A guidance laser for tunnelling stands on a 70 mm upright tube, with its beam 930 mm above a concrete shaft floor, and this part joins the tube's lower end to that floor. The beam must not shift when someone knocks the stand with 200 N at beam height, in a wet shaft where machinery shakes the floor. A curved thrust wall of 1,575 mm inside radius stands 149 mm behind the tube's axis; twelve are needed a year.

A knock of 200 N at 930 mm makes 186 Nm, so the foot needs width more than strength. A 240 mm square plate fits, with 25 mm left to the wall at its corners. Four M12 floor anchors sit 98 mm from each centre line. Tipping over one edge, the far pair works at 218 mm and takes 0.85 kN between them.

The plate is 15 mm S355, which welds readily to the tube. Bending beside the tube is 0.85 kN × 63 mm over 9,000 mm³, about 6 MPa, so it hardly flexes.

Outline and holes are laser-cut in one go. The 15 mm holes leave 1.5 mm of play all round for anchors drilled slightly off, and lie far enough from the tube for a socket. The corners are rounded to 11 mm.

CAD program (FreeCAD, mm):

```python
"""Laser foot."""

import FreeCAD as App
import Part
from FreeCAD import Vector

STAND_FOOT_W, STAND_FOOT_T, ANCHOR_EDGE = 240, 15, 22  # the floor anchors belong to the shaft
SIDES = (1, -1)


def corners(x, y, z=0):
    return [Vector(i * x, j * y, z) for i in SIDES for j in SIDES]


def drill(shape, places, d, depth):
    """Holes that go in along -z of each place."""
    return shape.cut([Part.makeCylinder(d / 2, depth, p, Vector(0, 0, -1)) for p in places])


width = STAND_FOOT_W
thickness = STAND_FOOT_T

plate = Part.makeBox(width, width, thickness, Vector(-width / 2, -width / 2, 0))
upright = [e for e in plate.Edges if abs(e.CenterOfMass.z - thickness / 2) < 1e-6]
plate = plate.makeFillet(ANCHOR_EDGE / 2, upright)
plate = drill(plate, corners(width / 2 - ANCHOR_EDGE, width / 2 - ANCHOR_EDGE, thickness), 15, thickness)

result = plate
Part.show(result)
```
